This plate closes the top of a quadcopter's centre frame; the arms lie between it and a lower plate. Datum: the aircraft's centre, nose toward −y, in mm.

- Four 15 mm square arms run beneath it on the diagonals. Each has M3 bolts at radii 87 and 112, and a clamp with M3 screws at radii 130 and 146, 11.5 to either side.
- M3 spacers stand below at 82 on both axes and at (±48, ±99).
- Speed controllers below reach 64.5 from the centre along both axes and are changed from above. Screws with 5.7 heads at (±41, 80), one level down, are also reached from above.
- An avionics plate is screwed on from above with M3 at (−50.9, ±50.9), (50.9, −50.9) and (48.1, 53.7). Nobody can hold a nut below.
- An M12 button with a 16 flange sits at (99, −63).
- A landing pushes each arm up with 46 N at radius 321.
- Outdoors, dry; 12 a year.

The screws lie far out on the diagonals and close in on the axes, so the outline is a four-pointed star: 97 mm from the centre at the waist, 156 mm at the lobes' ends. It is laser-cut from 2 mm 6061-T6 and anodised.

An eight-sided opening, 132 mm across its flats, lets the speed controllers out with 1.5 mm to spare. The avionics screws sit just outside it. Their 4.2 mm holes take clinch nuts, which need no spanner, and leave 3.9 mm of metal to the opening's edge.

On landing, an arm levers about its inner bolt and pushes on the clamp with 46 × (321 − 87) / (138 − 87) = 211 N. That is 53 N for each of the four clamp screws, so plain 3.4 mm holes in the sheet are enough.

Two 6.2 mm holes pass the screw heads at (±41, 80), and a 12.4 mm hole takes the button.

The part in CadQuery (millimetres):

```python
"""Upper plate."""

from math import cos, radians, sin, tan
import cadquery as cq

M3_CLEAR = 3.4
M3_HEAD_ROOM = 6.2
CLINCH_HOLE = 4.2
SHEET = 2
ARM_ANGLES = (225, 315, 45, 135)
ARM_BOLTS = (87, 112)
WAIST, LOBE_R, LOBE_WIDTH, PLATE_CORNER = 97, 156, 30, 4
CLAMP_R, CLAMP_PITCH, CLAMP_SPAN = 138, 16, 23
WAIST_SPACER = 82
EDGE_SPACER = (48, 99)
OPENING = 132  # across the flats; the speed controllers are changed through it
SPIDER_SCREW_R = 72
SPIDER_KEY = 4
BUTTON_AT = (99, -63)
BUTTON_HOLE = 12.4
POST_X = 41
POST_Y = (-2, 80)


def grid(width, depth, x=0, y=0):
    return [(x + i * width / 2, y + j * depth / 2) for j in (-1, 1) for i in (-1, 1)]


def turned(x, y, angle):
    return x * cos(radians(angle)) - y * sin(radians(angle)), x * sin(radians(angle)) + y * cos(radians(angle))


def four_ways(points, start=0):
    return [turned(x, y, start + 90 * k) for k in range(4) for x, y in points]


CLAMP_SCREWS = grid(CLAMP_PITCH, CLAMP_SPAN)
WAIST_SPACERS = four_ways([(WAIST_SPACER, 0)])
EDGE_SPACERS = grid(2 * EDGE_SPACER[0], 2 * EDGE_SPACER[1])
SPIDER_SCREWS = [turned(SPIDER_SCREW_R, SPIDER_KEY * (k == 0), 45 + 90 * k) for k in range(4)]
ARM_NUTS = [turned(r, 0, angle) for angle in ARM_ANGLES for r in ARM_BOLTS]
POSTS = [(side * POST_X, y) for y in POST_Y for side in (-1, 1)]
FRAME_HOLES = [*four_ways([(CLAMP_R + x, y) for x, y in CLAMP_SCREWS], 45), *WAIST_SPACERS, *EDGE_SPACERS]


def star(waist=WAIST, lobe_r=LOBE_R, lobe_width=LOBE_WIDTH):
    """Plate with four lobes."""
    corners = [p for k in range(4) for p in (turned(waist, 0, 90 * k), turned(lobe_r, -lobe_width / 2, 45 + 90 * k), turned(lobe_r, lobe_width / 2, 45 + 90 * k))]
    return cq.Workplane("XY").polyline(corners).close().extrude(SHEET).edges("|Z").fillet(PLATE_CORNER)


opening = (
    cq.Workplane("XY")
    .polyline([turned(OPENING / 2, OPENING / 2 * tan(radians(22.5)), 45 * k) for k in range(8)])
    .close()
    .extrude(SHEET)
    .edges("|Z")
    .fillet(PLATE_CORNER)
)

plate = (
    star()
    .cut(opening)
    .pushPoints([*FRAME_HOLES, *ARM_NUTS])
    .circle(M3_CLEAR / 2)
    .cutThruAll()
    .pushPoints(SPIDER_SCREWS)
    .circle(CLINCH_HOLE / 2)
    .cutThruAll()
    .pushPoints(POSTS[2:])
    .circle(M3_HEAD_ROOM / 2)  # the way to the rear posts' screws
    .cutThruAll()
    .pushPoints([BUTTON_AT])
    .circle(BUTTON_HOLE / 2)
    .cutThruAll()
)

result = plate
```
